A servo valve is to sit directly on its hydraulic cylinder, on a block that links it to both ends. From the near oil port, 3.5 mm, on the cylinder's flat side, M3 screws lie 7.2 mm to each side, at 0 and 8.5 mm outboard. The other work line leaves inboard through an 8 mm tube, 11 mm above the flat; a port piece 18 mm high begins 69 mm inboard. The valve has four 3.8 mm ports on a 12.2 mm circle, M4 screws at 26.2 × 23.8 mm and a locating pin, which needs a 2.5 mm hole 7.1 mm from the valve's centre toward the supply port and 7.1 mm inboard. Two G1/8 hose ends with 17 mm hexagons leave inboard, over the port piece. Two M8 × 1 relief cartridges, with noses 4 mm across that reach 14 mm in, join the work lines to the return. Pressure is 210 bar, 230 at the reliefs; 12 a year.

Two levels of drillings keep four oil lines apart. The work lines run 11 mm above the cylinder, in line with the tube. They are drilled from opposite ends, and 6 mm of metal remains between their tips. An expander plug closes the outboard end.

Supply and return run 28 mm up. There the hose hexagons, 9.8 mm to their corners, just pass over the 18 mm port piece. The hoses are 21 mm apart, which leaves 1.4 mm between hexagon corners. The block widens from 34 to 40 mm at this end, for 4.6 mm of wall outside the threads. The valve's face is 41 mm up.

Both cartridges enter from the return side. Each nose points at a work port's drilling, and its waist opens into the return, so no extra passages are needed.

The block is milled from 7075-T6 and drilled from five sides. It ends 60.5 mm inboard, which leaves room for the tube.

The model, in build123d:

```python
"""Valve block. The near oil port is the origin; up from the cylinder's flat is -y, and inboard is -z."""

import math
from build123d import *

SCREW = {3: (5.5, 2.5, 0.5, 3.4), 4: (7, 3, 0.7, 4.5), 5: (8.5, 4, 0.8, 5.5), 6: (10, 5, 1, 6.6), 8: (13, 6, 1.25, 9)}
G18 = (9.728, 0.907, 8.8)
PORT_THREAD = 8
LEAD_IN = 0.3
POINT = math.tan(math.radians(31))  # height of a 118 degree drill point, by its radius
PORT_D = 3.5
FOOT_SCREWS, FOOT_COUNTERBORE = [(x, z) for x in (-7.2, 7.2) for z in (0, 8.5)], (6, 4)  # from the port
FOOT_W = 24
FOOT_H = 18
FOOT_END = 12.5
PASSAGE_H = 11
PASSAGE_D = 5
VALVE_BLOCK_L, VALVE_Z, VALVE_SEAT_H, VALVE_SEAT_W = 73, -20, 41, 34
HOSE_HEAD_W, HOSE_HEAD_L, HOSE_PITCH, HOSE_H, HOSE_GROOVE = 40, 20, 21, 28, (6, 2)
VALVE_PORTS, VALVE_PORT_D, VALVE_SCREWS, VALVE_PIN = 12.2, 3.8, (26.2, 23.8), (7.1, 2.5)  # ISO 10372 size 01; its locating pin's offset and hole
TRANSFER_D, TRANSFER_SEAT, FOOT_RING = 8, 8, (7.6, 1.15)
PLUG_D, PLUG_L = 6, 6.5  # expander plug in the valve block
RELIEF_H = 25
RELIEF_THREAD = (8, 1, 7)
RELIEF_REACH = 5.5
RELIEF_NOSE = (4, 14)
X, Y, Z = Vector(1, 0, 0), Vector(0, 1, 0), Vector(0, 0, 1)


def on(point, outward, across=None):
    """A place on a face, its z pointing out of the metal."""
    return Plane(Vector(point), x_dir=across, z_dir=outward).location


HOLES = []  # a list of the block's holes, for machining: kind, mouth, diameter, depth, thread


def sink(places, profile):
    with Locations(*places):
        add(turned(profile), mode=Mode.SUBTRACT)


def note(kind, places, d, depth, thread=None):
    HOLES.extend((kind, place, d, depth, thread) for place in places)


def plain(d, depth):
    return [(0, 0), (d / 2, 0), (d / 2, -depth), (0, -depth)]


def pointed(d, depth):
    return [(0, 0), (d / 2, 0), (d / 2, -depth), (0, -depth - POINT * d / 2)]


def thread_of(size):
    """Major diameter, pitch and tap drill."""
    return size if isinstance(size, tuple) else (size, SCREW[size][2], round(size - SCREW[size][2] + 0.01, 1))


def bore(places, d, depth):
    """A hole that goes through, or has a flat floor."""
    sink(places, plain(d, depth))
    note("bore", places, d, depth)


def drill(places, d, depth):
    """A blind hole that ends in the drill's point."""
    sink(places, pointed(d, depth))
    note("drill", places, d, depth)


def seat(places, d, depth):
    """A close hole with a lead-in and a flat floor."""
    r = d / 2
    sink(places, [(0, 0), (r + LEAD_IN, 0), (r, -LEAD_IN), (r, -depth), (0, -depth)])
    note("seat", places, d, depth)


def dowel_hole(places, d, depth):
    """A blind, reamed hole with a lead-in; the drill goes on below it."""
    r, core = d / 2, round(d - 0.2, 1) / 2
    sink(places, [(0, 0), (r + LEAD_IN, 0), (r, -LEAD_IN), (r, -depth), (core, -depth), (core, -depth - 0.5), (0, -depth - 0.5 - POINT * core)])
    note("dowel", places, d, depth)


def tap(places, size, reach):
    """A blind thread, metric or pipe, for a screw that goes in by reach."""
    d, pitch, core = thread_of(size)
    length = round(reach + 1.6 * pitch, 1)
    sink(places, plain(d, length))
    note("tap", places, d, length, (pitch, core))
    drill(places, core, round(reach + 3.4 * pitch, 1))


def turned(profile):
    """A solid of revolution about z from (radius, z) or (radius, z, fillet) corners."""
    with BuildPart(mode=Mode.PRIVATE) as solid:
        revolve(outline(profile, Plane.XZ), axis=Axis.Z)
    return solid.part


def outline(corners, plane=Plane.YZ):
    """A face from (u, v) or (u, v, radius) corners."""
    with BuildSketch(plane, mode=Mode.PRIVATE) as shape:
        Polygon(*[c[:2] for c in corners], align=None)
        for u, v, radius in (c for c in corners if len(c) == 3):
            fillet(shape.vertices().sort_by_distance((u, v, 0))[0], radius)
    return shape.sketch


def slab(x, y, z, mode=Mode.ADD):
    """A box between the given pairs of coordinates."""
    with Locations((sum(x) / 2, sum(y) / 2, sum(z) / 2)):
        Box(abs(x[1] - x[0]), abs(y[1] - y[0]), abs(z[1] - z[0]), mode=mode)


def both(half):
    return (-half, half)


def along_x(x, points, outward=1):
    """Places on a face that looks along x, from (y, z) points."""
    return [on((x, y, z), X * outward) for y, z in points]


def along_y(y, points, outward=1):
    """Places on a face that looks along y, from (x, z) points."""
    return [on((x, y, z), Y * outward) for x, z in points]


def grid(pitch_u, pitch_v, u=0, v=0):
    return [(u + a, v + b) for a in both(pitch_u / 2) for b in both(pitch_v / 2)]


def foot_holes():
    """The port lies at the origin, on the face y = 0; the transfer tube leaves along -z."""
    bore(along_y(0, [(0, 0)]), *FOOT_RING)
    drill(along_y(0, [(0, 0)]), PORT_D, PASSAGE_H)
    bore(along_y(0, FOOT_SCREWS), SCREW[3][3], FOOT_H)
    bore(along_y(-FOOT_H, FOOT_SCREWS, -1), *FOOT_COUNTERBORE)


def relief_places(side=1):
    """On the block's return side, each in line with a work port's drilling."""
    return along_x(side * VALVE_SEAT_W / 2, [(-RELIEF_H, VALVE_Z + d) for d in both(VALVE_PORTS / 2)], side)


end, face = FOOT_END - VALVE_BLOCK_L, -VALVE_SEAT_H
with BuildPart() as block:
    slab(both(FOOT_W / 2), (-FOOT_H, 0), (end, FOOT_END))
    slab(both(VALVE_SEAT_W / 2), (face, -FOOT_H), (end, VALVE_Z + 16.5))
    slab(both(HOSE_HEAD_W / 2), (face, -FOOT_H), (end, end + HOSE_HEAD_L))
    chamfer([e for e in block.edges().filter_by(Axis.Z).group_by(Axis.Y)[0] if abs(e.center().X) > VALVE_SEAT_W / 2 + 1], (HOSE_HEAD_W - VALVE_SEAT_W) / 2)
    with BuildSketch(Plane.XZ.offset(VALVE_SEAT_H)), Locations((0, end)):
        SlotOverall(2 * HOSE_HEAD_L, HOSE_GROOVE[0], rotation=90)
    extrude(amount=-HOSE_GROOVE[1], mode=Mode.SUBTRACT)
    foot_holes()
    near, far, half = on((0, -PASSAGE_H, FOOT_END), Z), on((0, -PASSAGE_H, end), -Z), VALVE_PORTS / 2
    drill([near], PASSAGE_D, FOOT_END - VALVE_Z - half + 1.5)
    bore([near], PLUG_D, PLUG_L)
    drill([far], PASSAGE_D, VALVE_Z - half - end + 1.5)
    seat([far], TRANSFER_D, TRANSFER_SEAT)
    drill(along_y(face, [(0, VALVE_Z + d) for d in both(half)], -1), VALVE_PORT_D, VALVE_SEAT_H - PASSAGE_H - 1)
    drill(along_y(face, [(d, VALVE_Z) for d in both(half)], -1), VALVE_PORT_D, VALVE_SEAT_H - HOSE_H + 2.5)
    drill(along_y(face, [(-VALVE_PIN[0], VALVE_Z - VALVE_PIN[0])], -1), VALVE_PIN[1], 3)  # on the supply's side
    for s, beyond in ((1, 4.5), (-1, 2)):  # the return's gallery runs on under the second relief
        tap([on((s * HOSE_PITCH / 2, -HOSE_H, end), -Z)], G18, PORT_THREAD)
        drill([on((s * (HOSE_PITCH / 2 - 1.8), -HOSE_H, end), -Z)], PASSAGE_D, VALVE_Z - end + beyond)
    tap(relief_places(), RELIEF_THREAD, RELIEF_REACH)
    dowel_hole(relief_places(), RELIEF_NOSE[0], RELIEF_NOSE[1] + 2)
    tap(along_y(face, grid(*VALVE_SCREWS, 0, VALVE_Z), -1), 4, 6)

result = block.part
```
